- Interlock between a disconnector and a circuit breaker: it must stop the breaker's closing latch while the blades are between positions, or while the operating handle is on.
- Datum: the blade shaft's axis; x right, z up.
- Below: a cam of 60 mm diameter on that shaft, with three 90° V notches, about 6 mm deep, 45° apart. One is on top in each blade position.
- Guides: two posts at x = 0, z = 52 and 153, with 8 mm necks, 4.4 mm long.
- Handle: a probe with its axis at x = -36.5, z = 98.2 comes through from the front. Its radius there grows from 1 to 6 mm.
- Above: the latch's foot swings to the right from x = -10.5, on a radius of 129.2 mm about x = -23, z = 310. It pushes with up to 25 N.
- A 27 mm shaft turns at x = -23, z = 79.
- Return is by weight alone. 800 a year, indoors.

Two separate events have to raise the same stop, so one flat bar stands on the cam and also reaches over the probe.

- **Nose.** A 3 mm radius settles in a notch at 25 mm from the shaft, and rides on the rim at 30 mm. The bar therefore rises 5 mm whenever the blades leave a position.
- **Top.** Lowered, it ends at z = 180, about 1.5 mm under the foot's path, and the latch is free. Raised, it stands 3.5 mm into that path.
- **Arm.** Its underside lies 1.5 mm above the probe's axis. The probe's 6 mm radius lifts it 4.5 mm, which still blocks the foot by 3 mm.
- **Slots.** They are 8.3 mm wide and allow just the 5 mm of travel.
- **Neck.** Beside the 27 mm shaft the bar narrows to 10 mm and clears it by 2.5 mm.

All this lies in one plane, so it is laser cut from 4 mm mild steel, tumbled to remove burrs that could hang it up, and zinc plated. At about 80 g it drops without a spring.

CAD program (OpenSCAD, mm):

```openscad
// Blocking bar. Stands on the blocking cam, and bars the breaker's closing latch while the blades are on their way or the handle is on
// Here the blade shaft's axis lies at x = 85, z = 822.

$fn = 96;
eps = 0.01;

POST_SLOT = 8.3;
BLADES = [85, 822];
ISOLATOR = [62, 901];
BLOCKING_T = 4;
BLOCKING_CAM = 30;
BLOCKING_LIFT = 5;
BLOCKING_NOSE = 3;
BLOCKING_W = 18;
BLOCKING_TOP = 1002;
BLOCKING_NECK = [78, 88, 884, 920];  // left, right, low, high
BLOCKING_POSTS = [for (z = [874, 975]) [BLADES[0], z]];
PROBE = polar(23.5, 125, ISOLATOR);
PROBE_D = 6;
PROBE_TIP = 2;

x = BLADES[0];
half = BLOCKING_W / 2;
left = BLOCKING_NECK[0];
right = BLOCKING_NECK[1];
low = BLOCKING_NECK[2];
high = BLOCKING_NECK[3];
nose = BLADES[1] + BLOCKING_CAM - BLOCKING_LIFT + BLOCKING_NOSE;
arm = PROBE[1] + PROBE_TIP / 2 + 0.5;

function polar(radius, angle, about = [0, 0]) =
    about + radius * [cos(angle), sin(angle)];

module box(u0, u1, v0, v1) {
    translate([u0, v0]) square([u1 - u0, v1 - v0]);
}

// Circles [u, v, radius], the eye tied to the hub by its two tangents.
module lever(hub, eye) {
    hull()
        for (end = [hub, eye])
            translate([end[0], end[1]]) circle(r = end[2]);
}

module slot(width, start, end) {
    lever([start[0], start[1], width / 2], [end[0], end[1], width / 2]);
}

// Stands an x, z outline up, from y = 0 to y = thick.
module flat_piece(thick) {
    translate([0, thick, 0])
        rotate([90, 0, 0])
            linear_extrude(height = thick) children();
}

flat_piece(BLOCKING_T)
    difference() {
        union() {
            lever([x, nose + 14, half], [x, nose, BLOCKING_NOSE]);
            box(x - half, x + half, nose + 14, low);
            box(left, right, low - eps, high + eps);
            box(x - half, x + half, high, BLOCKING_TOP);
            box(PROBE[0] - PROBE_D, x, arm, arm + 10);
        }
        for (post = BLOCKING_POSTS)
            slot(POST_SLOT, post - [0, BLOCKING_LIFT], post);
    }
```
